- Rear half of the first planet carrier in a robot joint. It joins the front disc to the carrier's only bearing and holds the rear ends of the planets' pins.
- Datum: the front disc's rear face. M2.5 × 8 countersunk screws come through it on a 27 mm circle at 60°, 180° and 300°, and reach 5.6 mm past the datum.
- Planets: three, 17.4 mm over the tips, at 0°, 120° and 240° on the same circle. With shims and end play they need 5.7 mm behind the datum.
- Their pins have 4 mm rear ends that reach 7.3 mm.
- Bearing: 15 × 21 × 4 mm, from 7.5 to 11.5 mm.
- The sun gear, 12 mm over the tips, is pushed in from the rear through this part.
- The housing leaves 35.2 mm across behind the planets, and 7.8 mm of depth outside the bearing.
- Peak 7.5 N m at 600 rpm; low inertia is wanted. One per joint, 1,000 a year.

Three pillars, a thin plate and a hollow journal are cut from one 7075-T6 bar, so the pin holes and the bearing seat keep their places to each other.

The journal is turned to 15 mm for a press fit. Its 12.8 mm bore passes the sun gear with 0.4 mm a side and leaves a 1.1 mm wall. A 16.6 mm shoulder, 0.2 mm high, holds the bearing off the plate.

The planets' rooms are milled to 18.6 mm, 0.6 mm clear of the tips. The pillars left between them are 5.7 mm long, which sets the planets' end play. They are tapped M2.5, and the screws' whole reach lies within them.

The plate is 1.6 mm thick. Each pin brings about 93 N to it, a light load for its 4 mm reamed holes. At 34 mm across, it clears the housing by 0.6 mm a side.

CAD program (build123d, mm):

```python
"""Input cage."""

import math
from build123d import *

SEAM = 0.2
LEAD = 0.3
DRILL_POINT = 140
CARRIER_BEARING = (15, 21, 4)
JOURNAL_PRESS = 0.005
MODULE = 0.6
SUN_TEETH = 18
PLANET_TEETH = 27
ORBIT_D = MODULE * (SUN_TEETH + PLANET_TEETH)
PLANETS = range(0, 360, 120)
PILLARS = range(60, 360, 120)
INPUT_FACE = 5
PIN_END_D = 4  # an input planet's pin is stepped at both ends, and so shut in between carrier and cage
PIN_END_MOUTH_D = PIN_END_D + 2 * SEAM
WASHER_T = 0.25
END_PLAY = 0.2
PLANET_ROOM_D, SUN_ROOM_D, PILLAR_R = 18.6, 14, 0.8
Z_CARRIER = 19.5
CARRIER_T = 2.4
CARRIER_D = 34
Z_INPUT_FLOOR = Z_CARRIER + CARRIER_T
Z_CAGE_PLATE = Z_INPUT_FLOOR + INPUT_FACE + 2 * WASHER_T + END_PLAY
CAGE_PLATE_T, CAGE_BORE, CAGE_SHOULDER_D, CAGE_PILLAR_D = 1.6, 12.8, 16.6, 33
Z_CARRIER_BEARING = 29.4  # the input carrier's only bearing: it tilts in it, and so lets the output sun float between its planets


def polar(d, angle):
    """The point at that angle on a circle of diameter d."""
    return d / 2 * math.cos(math.radians(angle)), d / 2 * math.sin(math.radians(angle))


def on_circle(d, angles, z=0):
    return [(*polar(d, a), z) for a in angles]


def measured_from(station, corners):
    """A section in the piece's own coordinates."""
    return [(c[0], c[1] - station, c[2] if len(c) > 2 else 0) for c in corners]


def chamfered(corners):
    """A section's outline as (radius, z), its chamfers cut."""
    points, outline = [Vector(d / 2, z) for d, z, _ in corners], []
    for k, (p, (_, _, c)) in enumerate(zip(points, corners)):
        ends = [p + (q - p).normalized() * c for q in (points[k - 1], points[(k + 1) % len(points)])] if c else [p]
        outline += [(q.X, q.Y) for q in ends]
    return outline


def section(corners):
    with BuildSketch(Plane.XZ) as half:
        Polygon(*chamfered(corners), align=None)
    return half.sketch


def drilled(d, depth, way, mouth=0, thread=None):
    """What a drill takes out along +z (way 1) or -z (-1): mouth is the countersink's diameter, thread (size, depth) its tapped part."""
    top = thread[0] if thread else d
    corners = [(0, 0), (mouth, 0), (top, (mouth - top) / 2)] if mouth else [(0, 0), (top, 0)]
    corners += [(top, thread[1]), (d, thread[1])] if thread else []
    corners += [(d, depth), (0, depth + d / 2 / math.tan(math.radians(DRILL_POINT / 2)))]
    with BuildPart() as hole:
        revolve(section([(a, way * z, 0) for a, z in corners]), Axis.Z)
    return hole.part


def pillar_outline(d):
    """The three pillars that stand between a carrier's planets."""
    with BuildSketch() as pillars:
        Circle(d / 2)
        Circle(SUN_ROOM_D / 2, mode=Mode.SUBTRACT)
        with Locations(on_circle(ORBIT_D, PLANETS)):
            Circle(PLANET_ROOM_D / 2, mode=Mode.SUBTRACT)
        fillet(pillars.vertices(), PILLAR_R)
    return pillars.sketch


Z_LIP = Z_CARRIER_BEARING + CARRIER_BEARING[2]
Z_CAGE_BACK, CAGE_JOURNAL_D = Z_CAGE_PLATE + CAGE_PLATE_T, CARRIER_BEARING[0] + JOURNAL_PRESS
INPUT_CAGE = measured_from(Z_INPUT_FLOOR, [
    (CAGE_BORE, Z_INPUT_FLOOR), (CARRIER_D, Z_INPUT_FLOOR), (CARRIER_D, Z_CAGE_BACK, SEAM), (CAGE_SHOULDER_D, Z_CAGE_BACK),
    (CAGE_SHOULDER_D, Z_CARRIER_BEARING), (CAGE_JOURNAL_D, Z_CARRIER_BEARING), (CAGE_JOURNAL_D, Z_LIP - 0.2, LEAD), (CAGE_BORE, Z_LIP - 0.2, LEAD)])

floor = Z_CAGE_PLATE - Z_INPUT_FLOOR
with BuildPart() as cage:
    revolve(section(INPUT_CAGE), Axis.Z)
    split(bisect_by=Plane.XY.offset(floor), keep=Keep.TOP)
    extrude(pillar_outline(CAGE_PILLAR_D), floor)
    with Locations(on_circle(ORBIT_D, PLANETS, floor)):
        add(drilled(PIN_END_D, CAGE_PLATE_T, 1, PIN_END_MOUTH_D), mode=Mode.SUBTRACT)
    with Locations(on_circle(ORBIT_D, PILLARS)):
        Hole(2.5 / 2)

result = cage.part
```
